Cushion for the end of a robot's vertical stroke. A collar clamped on the lift shaft carries it, and it strikes the face of a ball nut.

- Shaft: 20 mm in diameter, greased.
- Collar face: 40 mm in diameter, less a 1.5 mm slit and, beside it, a corner cut away for the clamp screw's head; the cushion is fixed to it and travels with it.
- Nut face: 40 mm in diameter, with a bore just over 20 mm.
- Worst blow: 8 kg at 2 m/s, which is 16 J, and about 11 J from what spins with the lift: the screw's nut and pulley at 3,000 rpm (6 J), and the motor's rotor and pulley at 5,400 rpm (5 J). That makes 27 J.
- It may squeeze by no more than 4 mm, and the force must stay under about 12 kN, which the collar's backing ring can bear.
- Length available on the shaft: 10 mm.
- It sees such a blow only after a fault.
- Two per robot, 1,200 a year.

Stopping 27 J within 4 mm means a mean force of at least 6.75 kN, so a soft rubber would bottom out. I take NBR of 90 Shore A, which also stands the shaft's grease.

The ring is 38 mm outside, 1 mm inside the collar's round edge, so the rubber has some room to bulge. Round a 20 mm shaft that leaves about 820 mm², of which the collar backs about 760 mm²; the rest lies over its slit and its cut corner.

It is 8 mm thick. I estimate that 16 J squeezes it by 3.5 mm, or 44% of the thickness, with a peak near 10 kN; a drop test must confirm both. A thinner ring would be strained harder for the same travel.

The full 27 J is too much for it, and for any rubber ring within this brief. Rubber pushes back at least in step with its squeeze, so stopping that blow within 4 mm peaks at 13.5 kN or more, above the 12 kN that the backing ring can bear. That need is missed: a blow at 2 m/s can overload the backing ring. The lead engineer must choose before the ring is made:

- Cap the lift's top speed at 1.5 m/s in the motor's amplifier, which I advise. The blow falls to 27 × (1.5 / 2)² = 15 J, within the 16 J estimated above. It costs a quarter of the top speed, and doesn't help when the amplifier or the encoder is itself at fault.
- Keep 2 m/s and allow more squeeze. Rubber needs at least 2 × 27 J / 12 kN = 4.5 mm, and this ring would have to be drawn anew.

The bore is 19.5 mm, so the ring grips the shaft lightly and centres itself while the glue sets on the collar. With flat faces and two plain circles, it is cut from 8 mm sheet on a steel-rule die, with no mould to pay for.

CAD program (build123d, mm):

```python
"""Bumper."""

from build123d import *

SHAFT_R = 10
COLLAR_R = 20
BUMPER_T = 8
BUMPER_GRIP = 0.5


def pierce(places, d):
    """Cuts round holes in the sketch that is being built."""
    with Locations(*places):
        Circle(d / 2, mode=Mode.SUBTRACT)


def annulus(r, bore_d):
    with BuildSketch() as outline:
        Circle(r)
        pierce([(0, 0)], bore_d)
    return outline.sketch


outline = annulus(COLLAR_R - 1, 2 * SHAFT_R - BUMPER_GRIP)
thickness = BUMPER_T

with BuildPart() as piece:
    extrude(outline, amount=thickness, dir=(0, 0, 1))

result = piece.part
```
